- Clamps a wire in a relay socket: it draws a tapped steel cage forward by bearing on a brass tongue. Five to a socket, 2.5 million a year.
- Depths are in mm from the terminal's front face, along the screw's axis.
- Well: 5.3 in diameter, 4 deep, then a 3.3 hole. One nib reaches in to 2.05 from the axis, its underside at 1.2. The screw is pressed in past it and must stay captive.
- Tongue at 12.9.
- Cage: M3 x 0.5 thread, 2.1 long. Its front end lies at 10.6 with the clamp open and 7.4 with it shut.
- Turned fully out, the screw must not force itself against the nib, and must find the thread again.
- Torque 0.6 Nm, by cross or flat screwdriver.
- Damp indoor air, -40 to 70 °C.

Millions of small screws mean cold heading and thread rolling. I take 23MnB4, hardened to 32 HRC and zinc plated. At 0.6 Nm the 2.39 mm thread core sees 16 x 600 / (π x 2.39³) = 224 MPa in torsion, which is easy for it.

The shank is 9 mm long, so with the tip on the tongue the head sits 3.9 mm deep, just off the well's floor. The head is 4.9 mm wide and 2.3 mm high, slightly domed, and has about 0.6 mm of float under the nib.

The last 1.7 mm is a plain tip, 2.3 mm in diameter. In the open cage only about 0.5 mm of thread still engages, so backing out frees the thread before the head has used up its float. The tip stays in the hole and guides the thread back in.

The drive combines a cross 1.5 mm deep with a slot right across the head, both 0.85 mm wide. A cone in the middle centres the driver.

The model, in build123d:

```python
"""Terminal screw.

z = 0 is the head's underside, 3.9 behind the terminal's front face with the tip on the tongue; +z points forward, out of the well.
"""

from build123d import *

SCREW_D = 3
SCREW_L = 9
DOG_D, DOG_L, DOG_CHAMFER, THREAD_LEAD = 2.3, 1.7, 0.2, 0.35  # a plain tip: the thread runs out of the open cage before the head meets its nib
HEAD_D = 4.9
HEAD_RIM = 2
HEAD_H = 2.3
CROSS_L, CROSS_W, CROSS_DEPTH, DRIVE_SLOT_DEPTH = 3.4, 0.85, 1.5, 0.9  # the cross's wings are straight
POINT_D, POINT_DEPTH = (1.7, 0.7), 1.8  # the cone that centres the driver


def screw_tip():
    """Outline (r, z) of the plain tip, which also finds the cage's hole at assembly."""
    return [(r, z - SCREW_L) for r, z in ((0, 0), (DOG_D / 2 - DOG_CHAMFER, 0), (DOG_D / 2, DOG_CHAMFER), (DOG_D / 2, DOG_L))]


with BuildPart() as screw:
    with BuildSketch(Plane.XZ):
        with BuildLine():
            Polyline((0, HEAD_H), *screw_tip(), (SCREW_D / 2, DOG_L + THREAD_LEAD - SCREW_L), (SCREW_D / 2, 0), (HEAD_D / 2, 0), (HEAD_D / 2, HEAD_RIM))
            TangentArc((0, HEAD_H), (HEAD_D / 2, HEAD_RIM), tangent=(1, 0))
        make_face()
    revolve(axis=Axis.Z)
    # Cross and slot drive
    with BuildSketch(Plane.XY.offset(HEAD_H)):
        Rectangle(CROSS_L, CROSS_W)
        Rectangle(CROSS_W, CROSS_L)
    extrude(amount=-CROSS_DEPTH, mode=Mode.SUBTRACT)
    with BuildSketch(Plane.XY.offset(HEAD_H)):
        Rectangle(2 * HEAD_D, CROSS_W)
    extrude(amount=-DRIVE_SLOT_DEPTH, mode=Mode.SUBTRACT)
    with Locations((0, 0, HEAD_H - POINT_DEPTH / 2)):
        Cone(POINT_D[1] / 2, POINT_D[0] / 2, POINT_DEPTH, mode=Mode.SUBTRACT)

result = screw.part
```
